Plastic shells on a robot's screw drums are each held by two radial M4 button-head screws, and this part keeps the drive loads off the screw and the clamping force off the plastic. At each screw, measured from the drum's axis, the shell's wall lies between 75.8 and 80.5 mm. Below it a plastic ring starts at 75.6 mm, with a threaded metal insert, 5 mm across, whose top is at 68.5 mm. Shell and ring have a 10 mm hole for this part, down to the insert. Nothing may stand above the shell. The worst load is 380 N sideways, when the shell is leak-tested at 0.5 bar; driving gives less. It lives in sewage and grit, and the screws are undone when a shell wears out. The robots use 800 a year.

The plastic decides the diameter. A bare 4 mm screw would press on 4.5 mm of wall with 380 / (4 x 4.5) = 21 MPa, and nylon would creep. At 9.9 mm the pressure falls to about 8.5 MPa.

The bush is 11.8 mm long. It stands on the insert, passes through ring and shell, and stops 0.2 mm under the shell's surface. The screw head pulls it against the insert, metal on metal, so hardly any plastic is squeezed and the preload lasts. That contact is a ring only 0.35 mm wide, so the screw has to be tightened gently.

A counterbore of 8 mm, 3.5 mm deep, keeps the 7.6 mm head clear of rope and scraping and leaves 0.95 mm of wall round it. It is open, so grit packs it and has to be picked out before the key goes in. Below that the bore is 4.3 mm, with an M5 thread in its upper 4 mm. The foot is tapered so that the bush finds its hole. It is turned from 316 bar, which stands up to sewage, drilled, counterbored and tapped from the other end, and blackened.

The thread is there to pull the bush out. With the M4 screw gone, the bush still stands 7.1 mm deep in the ring and pins the shell to it, and a plain bore would offer nothing to grip. A long M5 screw, turned into the thread, draws it. The M4 screw still passes, and the bore stays plain at the foot, where the bush needs its contact with the insert.

The model, in build123d:

```python
"""Shear bush. Stands through the shell's wall into the middle ring. Its screw draws it down on the insert, so no plastic is clamped.
z = 0 is the screw head's seat, 76.8 mm from the drum's axis; z runs outward."""

from build123d import *

BAND_R = 80.5
SHELL_SCREW_R = 76.8
SHEAR_D, SHEAR_SEAT_R = 10, 68.5
SHEAR_FOOT, SHEAR_TOP = SHEAR_SEAT_R - SHELL_SCREW_R, BAND_R - 0.2 - SHELL_SCREW_R
SHEAR_OUTSIDE = [(SHEAR_D / 2 - 0.55, SHEAR_FOOT), (SHEAR_D / 2 - 0.05, SHEAR_FOOT + 0.8), (SHEAR_D / 2 - 0.05, SHEAR_TOP)]
PULL_D, PULL_L = 5, 4  # M5 thread for pulling the bush out, drawn at its outer diameter
SHEAR_INSIDE = [(2.15, SHEAR_FOOT), (2.15, -PULL_L), (PULL_D / 2, -PULL_L), (PULL_D / 2, 0), (4, 0), (4, SHEAR_TOP)]


def outline(points, rounds=()):
    """A polygon; rounds lists (corner, radius)."""
    with BuildSketch() as sketch:
        with BuildLine():
            Polyline(*points, close=True)
        make_face()
        for corner, radius in rounds:
            fillet(sketch.vertices().sort_by_distance((*corner, 0))[0], radius)
    return sketch.sketch


def section(outside, inside=None):
    """The half section of a turned piece, from (radius, z) lists."""
    return Plane.XZ * outline([*outside, *reversed(inside or [(0, outside[0][1]), (0, outside[-1][1])])])


with BuildPart() as part:
    revolve(section(SHEAR_OUTSIDE, SHEAR_INSIDE), Axis.Z)

result = part.part
```
